Each of a pipetting robot's four channels needs a body that joins piston, pipette tube and tip-sealing drive; 600 a year. Depths are from its top face, where a frame seats from 21 mm behind the piston's axis, with an M3 thread 28 mm behind and 2.5 mm dowel holes 4.5 mm in front of it and behind it. The 5.5 mm piston reaches 49 mm deep through a 1 mm O-ring under a cap. A 6.5 mm plug, 14 mm long and tapered to 6.1 mm over its top 2.5 mm, holds the tube, its top 53 mm deep. Below it slides a 6.5 mm sleeve, whose top moves between 68 and 75 mm and whose yoke rises to 103 mm. A 15 mm motor, 13 mm behind the axis and facing down at 97 mm, presses the sleeve down with 45 N. An M3 pressure sensor taps the air above the plug. Channels stand 9 mm apart, and the next one's frame passes 5 mm in front of the axis.

With 9 mm between channels, the body is 8.6 mm wide and reaches 4.3 mm forward, 0.7 mm short of the passing frame. Everything else grows backward. Milled aluminium gives this narrow shape with its shelf and flange in one piece.

- **Lower bore:** 6.53 mm, reamed in one pass for plug and sleeve, so tube and sleeve share an axis. The motor's offset tilts the sleeve with 45 x 13 = 585 N·mm; at least 28 mm of guiding turns that into 21 N. The thinnest wall round this bore is 0.9 mm.
- **Upper bore:** 5.7 mm, clear of the piston. The step between the bores stops the plug.
- **O-ring seat:** 7.1 mm across, which leaves 0.8 mm for the 1 mm ring and squeezes it by 20%.
- **Motor shelf:** 3 mm thick. At its root, 45 x 8.8 / 12.9 = 31 N/mm², far below yield.
- **Top flange:** 10 mm thick, with one screw between two dowels, which hold the nose in line.

CAD program (CadQuery, mm):

```python
"""Cylinder.

z points up and the top face lies at z = 150, so a depth is 150 - z; y points backward from the piston's axis.
"""

import cadquery as cq

PITCH = {1.6: 0.35, 2: 0.4, 2.5: 0.45, 3: 0.5, 4: 0.7, 5: 0.8, 6: 1, 8: 1.25}


def pair(half, middle=0):
    return middle + half, middle - half


NOSE_W = 8.6
PISTON_D = 5.5
DRIVE_Y = 13
GUIDE_D = 6.5
PLUG_Z = (83, 97)
PIN_D = 2.5
EJECT = 5
YOKE_Z = 34
YOKE_T = 6
RELEASE = EJECT * PITCH[4] / PITCH[3]  # the sleeve's travel, 7 mm: the motor's screw moves it on an M4 thread, and a tip ejector by 5 mm on an M3 thread
CYLINDER_Z = (YOKE_Z + YOKE_T + RELEASE, 150)
SQUEEZE_Z = 53
SENSOR_AT = (0, 13, 131)
GLAND_SCREWS, CYLINDER_SCREWS, CYLINDER_PINS = (7.5, 17.5), (28,), pair(4.5, 28)  # along y


def holes(ys, z, d, depth):
    """Rods to cut at the given y, from z upwards, or downwards if the depth is negative."""
    return cq.Workplane("XY", origin=(0, 0, z)).pushPoints([(0, y) for y in ys]).circle(d / 2).extrude(depth)


def tapped(body, ys, z, size, depth):
    """Blind threads from z downwards, with the tap drill three pitches deeper."""
    core, deep = size - PITCH[size], depth + 3 * PITCH[size]
    body = body.cut(holes(ys, z, size, -depth)).cut(holes(ys, z, core, -deep))
    for y in ys:
        body = body.cut(cq.Workplane(obj=cq.Solid.makeCone(
            core / 2, 0, 0.3 * core, cq.Vector(0, y, z - deep), cq.Vector(0, 0, -1))))
    return body


def reamed(body, ys, z, d, depth):
    """Blind fitting holes from z upwards, with the drill 1 mm deeper."""
    return body.cut(holes(ys, z, d, depth)).cut(holes(ys, z, round(d - 0.2, 1), depth + 1))


def motor_seat(body, y, z, depth):
    """Pilot and two screw holes of a 15 mm stepper."""
    return body.cut(holes([y], z, 6.1, -depth)).cut(holes(pair(5, y), z, 1.8, -depth))


(low, top), r, boss = CYLINDER_Z, NOSE_W / 2, SENSOR_AT[1]
inner_corners = [(r, SQUEEZE_Z - 3), (r - 0.1, SQUEEZE_Z), (r - 0.1, 126), (boss, top - 10)]

body = (
    cq.Workplane("YZ")
    .polyline([
        (-r, low), (r, low), (r, SQUEEZE_Z - 3), (21, SQUEEZE_Z - 3), (21, SQUEEZE_Z), (r - 0.1, SQUEEZE_Z),
        (r - 0.1, 126), (boss, 126), (boss, top - 10), (35, top - 10), (35, top), (-r, top),
    ])
    .close()
    .extrude(r, both=True)
    .edges("|X")
    .filter(lambda e: any((e.Center() - cq.Vector(0, y, z)).Length < 0.01 for y, z in inner_corners))
    .fillet(1.25)
)

body = motor_seat(body, DRIVE_Y, SQUEEZE_Z, 3)
body = body.cut(holes([0], top, PISTON_D + 1.6, -1.3))  # squeezes the 1 mm ring by 20%
body = body.cut(holes([0], top, PISTON_D + 0.2, PLUG_Z[1] - top))
body = reamed(body, [0], low, GUIDE_D + 0.03, PLUG_Z[1] - 1 - low)  # one bore centres the tube and takes the sleeve's side load
body = body.cut(cq.Workplane("XZ", origin=SENSOR_AT).circle(3 / 2).extrude(5))
body = body.cut(cq.Workplane("XZ", origin=SENSOR_AT).circle(2.5 / 2).extrude(boss))
body = body.cut(holes(CYLINDER_SCREWS, top, 3.4, -10))
body = body.cut(holes(CYLINDER_PINS, top, PIN_D - 0.01, -10))
body = tapped(body, GLAND_SCREWS, top, 2, 6)

result = body
```
